This panel closes the front of a gas fryer between the door and the tank's rim, and shows the name plate. Taking the cabinet's top, middle and front plane as datum, it covers 394 mm of width and 180 mm of height, and should lie nearly level with the door, whose face is 27 mm ahead; two posts fill the space from 178 to 197 mm either side, and between them stands a baffle 178 mm high whose flanges reach 16 mm back. The baffle has pilot holes 9 mm back, at 120 mm either side above and below and at 45 mm either side below. The tank's front rim bears on the panel's top 2 to 3.5 mm back with up to 460 N, the name plate has two 3.5 mm pins 140 mm apart, 92 mm down, and 2,000 panels a year face splashes and daily wiping.

I make it a shallow box from one sheet of stainless 430, 1.0 mm thick, laser-cut and folded. The face stands 26 mm ahead of the posts, 1 mm behind the door's. Side returns run back to the posts and hide their edges.

The top and bottom go further, as tongues that reach 16 mm behind the front plane. They are 352 mm wide, so they pass between the posts with 2 mm at each side, and they close over the baffle like a lid and a floor. The tank's rim therefore presses the upper tongue straight onto the baffle's folded edge, and the thin sheet doesn't have to span anything under the 460 N.

Screws go through 5 mm holes in the tongues into the baffle, out of sight from the front. The only holes in the face are two of 4 mm for the name plate's pins.

The part in FreeCAD (millimetres):

```python
"""Front panel."""

import FreeCAD as App
import Part
from FreeCAD import Vector

BOTH = (-1, 1)
T = 1
FLANGE, SCREW_IN = 16, 9
POST = 19
CLEAR_D = 5
HALF = 197
SIDE_H = 742
INNER = HALF - POST
PANEL_H, PANEL_D, PANEL_SCREW_X = 180, 26, 120
PLATE_Z = 650
PLATE_PINS = 140
PLATE_PIN_D = 3.5
STAY_SCREW_X = 45
X, Y, Z = Vector(1, 0, 0), Vector(0, 1, 0), Vector(0, 0, 1)


def block(xs, ys, zs):
    size = [abs(b - a) for a, b in (xs, ys, zs)]
    return Part.makeBox(*size, Vector(min(xs), min(ys), min(zs)))


def fold(axis, xs, ys, zs, r):
    """A block with its two front edges along an axis rounded."""
    solid = block(xs, ys, zs)
    edges = [
        e
        for e in solid.Edges
        if e.CenterOfMass.y < min(ys) + 1e-4
        and abs((e.Vertexes[1].Point - e.Vertexes[0].Point).dot(axis)) > 1e-4
    ]
    return solid.makeFillet(r, edges)


span, rise = (2 * T - HALF, HALF - 2 * T), (2 * T - PANEL_H, -2 * T)

sides = fold(Z, (-HALF, HALF), (-PANEL_D, 0), rise, 2 * T).cut(
    fold(Z, (T - HALF, HALF - T), (T - PANEL_D, 0), rise, T)
)
flanges = fold(X, span, (-PANEL_D, FLANGE), (-PANEL_H, 0), 2 * T).cut(
    fold(X, span, (T - PANEL_D, FLANGE), (T - PANEL_H, -T), T)
)
panel = sides.fuse(flanges).removeSplitter()

for s in BOTH:  # the tongues pass between the posts
    panel = panel.cut(block((s * (INNER - 2 * T), s * HALF), (0, FLANGE), (-PANEL_H, 0)))

panel_screws = [
    Part.makeCylinder(CLEAR_D / 2, PANEL_H, Vector(s * PANEL_SCREW_X, SCREW_IN, -PANEL_H))
    for s in BOTH
]
stay_screws = [
    Part.makeCylinder(CLEAR_D / 2, 6, Vector(s * STAY_SCREW_X, SCREW_IN, -PANEL_H - 3))
    for s in BOTH
]
plate_pins = [
    Part.makeCylinder(
        (PLATE_PIN_D + 0.5) / 2,
        6,
        Vector(s * PLATE_PINS / 2, -PANEL_D - 3, PLATE_Z - SIDE_H),
        Y,
    )
    for s in BOTH
]

result = panel.cut(panel_screws + stay_screws + plate_pins).removeSplitter()
Part.show(result)
```
